- Shields a pressure cell from touch and from stray fields, and carries the gauge's board and housing.
- Datum: the steel base disc it stands on (z = 0), on the axis.
- Disc: 22 mm across, with a spigot 19.95 mm across and 1 mm high.
- Cell: 19 mm across, top at 10.9 mm; nothing may touch it. Two 0.5 mm pins rise from it at (1.5, 7.8) and (−1.5, 6.2), to 14.6 and 15.1 mm, and are soldered from above.
- Board: upright, front face at y = 0.8, foot at z = 13, fixing holes at x = ±4, z = 17.
- Housing: grips a 22 mm cylinder at z = 2 to 3 and 11 to 12. Above z = 13.2 a notch 14.2 mm wide, in front of the board, must keep it from turning.
- Loads: 185 N sideways at z = 11.5; 100 N down and 50 N up from the board.
- Quantity: 5,000 a year.

A turned cup gives the cylinder that the housing grips and the bore that fits the spigot. It is 304L, which welds to the disc and conducts, so the cell is screened all round. The 20 mm bore clears the cell by 0.5 mm a side, and its 11.5 mm depth leaves 0.6 mm above. With a 1 mm wall the side load bends it at 185 × 11.5/331 = 6 MPa.

The roof is 1.5 mm thick and puts the board's foot at 13 mm. Its two 2 mm holes leave 0.75 mm of air round each pin.

The bar's solid end is milled down to a lug, 14 mm wide, 4 mm thick and 7 mm high. Its rear face carries the board and its sides fill the housing's notch. Two M2 threads run right through the 4 mm, two diameters long.

The part in FreeCAD (millimetres):

```python
"""Sensor casing."""

import FreeCAD as App
import Part
from FreeCAD import Vector

CASING_Z = 26
CELL_Z = 28.5
PROCESS_T = 2.5
GLASS_T = 0.02
DIAPHRAGM_T = 0.08
DIAPHRAGM_Z = CELL_Z + PROCESS_T + GLASS_T
REFERENCE_Z = DIAPHRAGM_Z + DIAPHRAGM_T
PIN_X = 1.5
VIA_L = 0.5
EXC_FOOT, CIN_FOOT = (PIN_X, 7.8, REFERENCE_Z + GLASS_T), (-PIN_X, 6.2, REFERENCE_Z + VIA_L)
CASING_D, CASING_BORE, CASING_H, CASING_DEPTH, LEAD_HOLE = 22, 20, 13, 11.5, 2
ROOF_Z = CASING_Z + CASING_H
LUG_W, LUG_T, LUG_H = 14, 4, 7
SCREW_D = 2
SCREW_X = 4
SCREW_Z = ROOF_Z + 4
BOARD_Y = 0.8

casing = Part.makeCylinder(CASING_D / 2, CASING_H)
casing = casing.cut(Part.makeCylinder(CASING_BORE / 2, CASING_DEPTH))
for x, y, _ in (EXC_FOOT, CIN_FOOT):
    casing = casing.cut(Part.makeCylinder(LEAD_HOLE / 2, CASING_H, Vector(x, y, 0)))

lug = Part.makeBox(LUG_W, LUG_T, LUG_H, Vector(-LUG_W / 2, BOARD_Y - LUG_T, CASING_H))
casing = casing.fuse(lug).removeSplitter()
for x in (-SCREW_X, SCREW_X):
    screw_hole = Part.makeCylinder(
        SCREW_D / 2, CASING_D, Vector(x, CASING_D / 2, SCREW_Z - CASING_Z), Vector(0, -1, 0)
    )
    casing = casing.cut(screw_hole)

result = casing
Part.show(result)
```
